Seven locks on each tool grinder are worked by this one part, so we need 420 a year.

The hosts' M8 threads end 22 to 26 mm out from the part's point. In four, a 9 mm clear hole leads on to the surface, up to 50 mm from the point. In four locks the point pushes the flat back of a 6.6 mm steel wedge. In the other three it carries a brass shoe with a stem 3.03 mm thick and 4.5 long, and the shoe must come back with it.

The operator spins it in by hand, with grinding dust on the fingers, and draws the swivels up with a 5 mm hexagon key at 4 N m. That gives about 4,000 / (0.2 x 8) = 2,500 N at the point. Half a turn frees a lock. At the tightest place a plate lies 14 mm below the axis. In that lock, which is also the deepest, a thicker part of the plate rises to 7 mm below the axis and reaches up to 55.2 mm from the point, and the host's surface lies 15 degrees aslant.

One knob for all seven locks has to suit the deepest host and both kinds of tip.

- **Stem:** 56 mm from point to head. Where the surface is 50 mm out and aslant, the head's near edge stands 6 - 12.5 x tan 15° = 2.7 mm clear of it. The thick part of the plate ends only 0.8 mm short of the head, so the stem can't be made shorter.
- **Thread:** M8 from 5 to 35 mm, of which 17 to 21 mm engages.
- **Point:** 5.5 mm, below the thread's core, so a bruised end still unscrews. A hole 3 mm wide and 6 deep grips the shoe's stem; the wedge locks leave it empty.
- **Head:** 25 mm across and 18 high, knurled for dusty fingers. The program draws it smooth: a knurl of 1 mm pitch is rolled on its straight 12 mm, to 25 mm across at most. Its 12.5 mm radius clears the plate 14 mm away. A 5 mm hexagon socket takes the key.

The weakest section is the end of the hollow point, which its chamfer narrows to 4.9 mm: 2,500 / 11.8 = 212 MPa. Free-cutting steel carries that, and it turns cleanly, which matters with so much bar to remove round a slender stem.

CAD program (build123d, mm):

```python
"""Lock knob. From its dog point at z = 0. Its head takes a key; the knurl round it is not drawn."""

import math
from build123d import *

X, Y, Z, ORIGIN = Vector(1, 0, 0), Vector(0, 1, 0), Vector(0, 0, 1), (0, 0, 0)
CUT = Mode.SUBTRACT
LOCK_D = 8
LOCK_STEM = 56
LOCK_THREAD = (5, 35)
LOCK_HEAD = (25, 18)
LOCK_SOCKET = (5, 5)
LOCK_PITCH = 1.25
SHOE_SOCKET = (3, 6)


def facing(place, way):
    """A frame at place whose z points along way."""
    way = Vector(way)
    return Plane(origin=place, x_dir=Y if abs(way.X) > 0.5 else X, z_dir=way).location


def figure(plane, outline):
    """A sketch through corners of (u, v), or (u, v, size): a positive size rounds the corner, a negative one chamfers it."""
    with BuildSketch(plane) as section:
        with BuildLine():
            Polyline([p[:2] for p in outline], close=True)
        make_face()
        for u, v, size in (p for p in outline if len(p) == 3 and p[2]):
            corner = section.vertices().sort_by_distance((u, v, 0))[0]
            if size > 0:
                fillet(corner, size)
            else:
                chamfer(corner, -size)
    return section.sketch


def turned(profile, at=ORIGIN, way=Z, mode=Mode.ADD, arc=(0, 360)):
    """A closed outline of (r, z) revolved about way."""
    frame = Plane(facing(at, way) * Rot(0, 0, arc[0]))
    revolve(figure(Plane(frame.origin, frame.x_dir, -frame.y_dir), profile), Axis(frame.origin, frame.z_dir), arc[1] - arc[0], mode=mode)


def threaded(d, pitch, tip, shoulder, r=0):
    """The outline of an outside thread, with z rising: a chamfer at its tip and a relief, whose corners r rounds, before its shoulder."""
    way, deep = math.copysign(1, shoulder - tip), round(0.7 * pitch, 1)
    relief = shoulder - way * 2 * pitch
    outline = [(d / 2 - deep, tip), (d / 2, tip + way * deep), (d / 2, relief), (d / 2 - deep, relief, r), (d / 2 - deep, shoulder, r)]
    return outline if way > 0 else outline[::-1]


def boss(d, places, way, length, mode=Mode.ADD):
    with Locations(*[facing(p, way) for p in places]):
        Cylinder(d / 2, length, align=(Align.CENTER, Align.CENTER, Align.MIN), mode=mode)


def drill(d, places, way, depth):
    boss(d, places, way, depth, CUT)


def hexagon(flats, place, way, length, mode=Mode.ADD):
    with BuildSketch(Plane(facing(place, way))) as section:
        RegularPolygon(flats / 2, 6, major_radius=False)
    extrude(section.sketch, length, dir=way, mode=mode)


(d, high), (flats, depth) = LOCK_HEAD, LOCK_SOCKET
top = LOCK_STEM + high
with BuildPart() as knob:
    turned([(0, 0), (2.75, 0, -0.3), (2.75, LOCK_THREAD[0] - 0.35), *threaded(LOCK_D, LOCK_PITCH, *LOCK_THREAD)[1:], (LOCK_D / 2, LOCK_THREAD[1]), (LOCK_D / 2, LOCK_STEM),
            (d / 2, LOCK_STEM, 1), (d / 2, top, 5), (0, top)])
    drill(SHOE_SOCKET[0], [ORIGIN], Z, SHOE_SOCKET[1])
    hexagon(flats, Z * top, -Z, depth, CUT)
    drill(flats, [Z * top], -Z, depth + 1.5)

result = knob.part
```
